The front of a mobile robot's painted steel body needs a panel that closes it above a skirt, takes knocks indoors and on dry paving, and lets a scanner inside see out. Its datum is the floor point below the middle of the front face: the face runs 80 mm to each side, then the body slants back to side walls that begin 205 mm out and 82 mm back; the hood's edge lies 201 mm up along the face, rises to 220 mm at 135 mm out and falls to 209 mm at the side walls, and the skirt ends 113 mm up. The scanner's place inside is 52 mm back, with its beam 132 mm up, and there it needs 160° of view. The robot as drawn carries this 190 g scanner outside instead, 57 mm ahead of the face, on a bracket held by two M4 screws in the hood and one in this panel, 191 mm up in the middle. 100 panels are needed yearly.

The panel continues a welded steel skin, so I make it of the same kind of sheet: 1.5 mm DC01, laser-cut, welded to its neighbours and then coated with them. The face and both cheeks come from one blank, with each cheek bent back 33°. That leaves no seam at the two front corners, which take the knocks.

The scanner's window is a cut-out from 113 to 139 mm up, across the face and round both cheeks. It stops 20 mm short of each side wall, which gives the scanner about 190° through this panel. Its lower edge is the joint with the skirt, so the cut is open at the bottom of the blank.

What remains beside the window is one post at the end of each cheek, just under 19 mm wide, which is welded to the skirt. The band above is 61 mm high at the face and holds the 4.5 mm hole for the bracket's screw.

The part in build123d (millimetres):

```python
"""Nose. The origin is on the floor, 356 mm behind the front face, which looks toward -x; z is up."""

import math
from build123d import *

WHEELBASE = 386
AXLE_X = WHEELBASE / 2
LENGTH, TOP_Z, SKIRT_Z, SHELL_Y = 726, 273, 80, 205
OVERHANG_Z = 88  # underside of nose and tail, which reach an 80 step before the tyres do
SHELL_T, SHELL_R, SEAM_GAP, WELD_GAP = 1.5, 2, 0.2, 0.02
SLOPE = 28
NOSE_X, NOSE_Y, CHEEK_X, BROW_X, FACET_Y = -356, 80, -274, -153, 135
CREST_X, HAUNCH_X = 247, 303
TAIL_X, TAIL_Y = NOSE_X + LENGTH, 103
SLOT_Z, SLOT_H, SLOT_MARGIN = 126, 26, 20
TAIL_SLOT_Z = 132
FALL = math.tan(math.radians(SLOPE))
RIDGE_X = -221
NOSE_Z = TOP_Z - (RIDGE_X - NOSE_X) * FALL
SHELF_WEB_BOLT_Z = 191
CLEAR = {3: 3.4, 4: 4.5, 5: 5.5, 6: 6.6, 8: 9}
SIDES = (-1, 1)


def facing(point, way, x_way=None):
    """A place at point whose z axis lies along way."""
    return Plane(origin=point, x_dir=x_way, z_dir=way).location


def shell_facets():
    """The corners of each facet on the outer skin. At a seam, the facet listed first laps over the other."""
    knee_x = NOSE_X + (CHEEK_X - NOSE_X) * (FACET_Y - NOSE_Y) / (SHELL_Y - NOSE_Y)
    pair = lambda x, y, z: {s: (x, s * y, z) for s in SIDES}
    nose, knee = pair(NOSE_X, NOSE_Y, NOSE_Z), pair(knee_x, FACET_Y, NOSE_Z + (knee_x - NOSE_X) * FALL)
    ridge, brow, crest = pair(RIDGE_X, FACET_Y, TOP_Z), pair(BROW_X, SHELL_Y, TOP_Z), pair(CREST_X, SHELL_Y, TOP_Z)
    cheek = pair(CHEEK_X, SHELL_Y, TOP_Z - (BROW_X - CHEEK_X) * FALL)
    haunch = pair(HAUNCH_X, SHELL_Y, TOP_Z - (HAUNCH_X - CREST_X) * FALL)
    tail = pair(TAIL_X, TAIL_Y, TOP_Z - (TAIL_X - CREST_X) * FALL)
    across = lambda *pairs: [p[-1] for p in pairs] + [p[1] for p in reversed(pairs)]
    low = lambda p: {s: (*p[s][:2], OVERHANG_Z) for s in SIDES}
    sill = [pair(s * AXLE_X, SHELL_Y, SKIRT_Z) for s in SIDES]
    facets = {"top": across(ridge, brow, crest), "front slope": across(nose, knee, ridge), "rear slope": across(crest, haunch, tail)}
    for name, corners in (("facet", (knee, cheek, brow, ridge)), ("side", (brow, cheek, low(cheek), *sill, low(haunch), haunch, crest)),
                          ("nose cheek", (nose, knee, cheek, low(cheek), low(nose))), ("tail cheek", (tail, haunch, low(haunch), low(tail)))):
        facets |= {f"{name} {s}": [p[s] for p in corners] for s in SIDES}
    facets |= {"nose": across(nose, low(nose)), "nose lip": across(low(nose), low(cheek)),
               "tail": across(tail, low(tail)), "tail lip": across(low(tail), low(haunch))}
    return {name: [Vector(p) for p in corners] for name, corners in facets.items()}


def fold_up(base, flanges, relief=0):
    """Adds a base panel of the shell and its edge flanges, with their bends, to the part in hand."""
    facets = shell_facets()
    rank, inside = list(facets), Vector(0, 0, (SKIRT_Z + TOP_Z) / 2)

    def inward(name):
        a, b, c = facets[name][:3]
        normal = (b - a).cross(c - b).normalized()
        return normal if normal.dot(inside - a) > 0 else -normal

    def flat_part(name):
        """A facet's corners, set back for its bends and seams, and the ends of each edge at which a bend starts."""
        corners, normal, edges = facets[name], inward(name), []
        middle = sum(corners, Vector()) / len(corners)
        for a, b in zip(corners, corners[1:] + corners[:1]):
            other = next((n for n in rank if n != name and a in facets[n] and b in facets[n]), None)
            angle = math.radians(normal.get_angle(inward(other))) if other else 0
            folded = base in (name, other) and (name in flanges or other in flanges) and other
            if folded:
                setback = (SHELL_R + SHELL_T) * math.tan(angle / 2)
            else:
                gap = SEAM_GAP if other in flanges else WELD_GAP
                setback = SHELL_T * math.sin(angle) + gap if other and rank.index(other) < rank.index(name) else 0
            into = normal.cross(b - a).normalized()
            into = into if into.dot(middle - a) > 0 else -into
            edges.append((a + into * setback, (b - a).normalized(), into, folded))
        outline = [p + way * ((q - p).dot(into) / way.dot(into)) for (p, way, _, _), (q, _, into, _) in zip(edges[-1:] + edges, edges)]
        return outline, {e[3]: (k, (k + 1) % len(outline), e[2]) for k, e in enumerate(edges) if e[3]}

    (panel, folds), normal = flat_part(base), inward(base)
    extrude(Face(Wire.make_polygon(panel)), SHELL_T, dir=normal)
    for name in flanges:
        (i, j, into), (outline, own) = folds[name], flat_part(name)
        a, way = panel[i], normal.cross(into)
        flange = outline[own[base][1]:] + outline[:own[base][1]]
        reach = [sorted((p - a).dot(way) for p in line) for line in ((a, panel[j]), (flange[0], flange[-1]))]
        low, high = max(reach[0][0], reach[1][0]), min(reach[0][1], reach[1][1])
        strip = [a + way * (low + relief), a + way * (high - relief)]
        revolve(Face(Wire.make_polygon(strip + [p + normal * SHELL_T for p in strip[::-1]])), Axis(a + normal * (SHELL_R + SHELL_T), way), normal.get_angle(inward(name)))
        for _ in SIDES:  # a sharp corner that would stand in the next bend is cut square
            along = (flange[0] - a).dot(way)
            over, run = along - min(max(along, low), high), (flange[0] - flange[1]).dot(way)
            if abs(over) > 0.01 and over * run > 0.01:
                flange[:1] = [flange[0] - way * over, flange[0] + (flange[1] - flange[0]) * (over / run)]
            flange.reverse()
        extrude(Face(Wire.make_polygon(flange)), SHELL_T, dir=inward(name))


def scan_slot(wall_x, wall_y, corner_x, z):
    """The plan of a scan slot: it stops square to each cheek, short of the seam."""
    corner, along = Vector(corner_x, SHELL_Y), Vector(corner_x - wall_x, SHELL_Y - wall_y).normalized()
    out = Vector(-along.Y, along.X) * math.copysign(5, -wall_x)
    end, far = corner - along * SLOT_MARGIN, wall_x + math.copysign(10, wall_x)
    half = [tuple(end - out)[:2], tuple(end + out)[:2], (far, SHELL_Y)]
    with BuildSketch(Plane.XY.offset(z)) as plan:
        Polygon(*half, *[(x, -y) for x, y in reversed(half)], align=None)
    return plan.sketch


SLOT_FLOORS = {"nose": Plane.XY.offset(SLOT_Z - SLOT_H / 2), "tail": Plane.XY.offset(TAIL_SLOT_Z - SLOT_H / 2)}


def end_panel(name, slot):
    """Adds the nose or tail, down to its scan slot's lower edge, to the part in hand."""
    fold_up(name, [f"{name} cheek -1", f"{name} cheek 1"])
    extrude(slot, SLOT_H / 2, both=True, mode=Mode.SUBTRACT)
    split(bisect_by=SLOT_FLOORS[name], keep=Keep.TOP)


with BuildPart() as nose:
    end_panel("nose", scan_slot(NOSE_X, NOSE_Y, CHEEK_X, SLOT_Z))
    with Locations(facing((NOSE_X, 0, SHELF_WEB_BOLT_Z), (1, 0, 0))):
        Cylinder(CLEAR[4] / 2, 3 * SHELL_T, mode=Mode.SUBTRACT)

result = nose.part
```
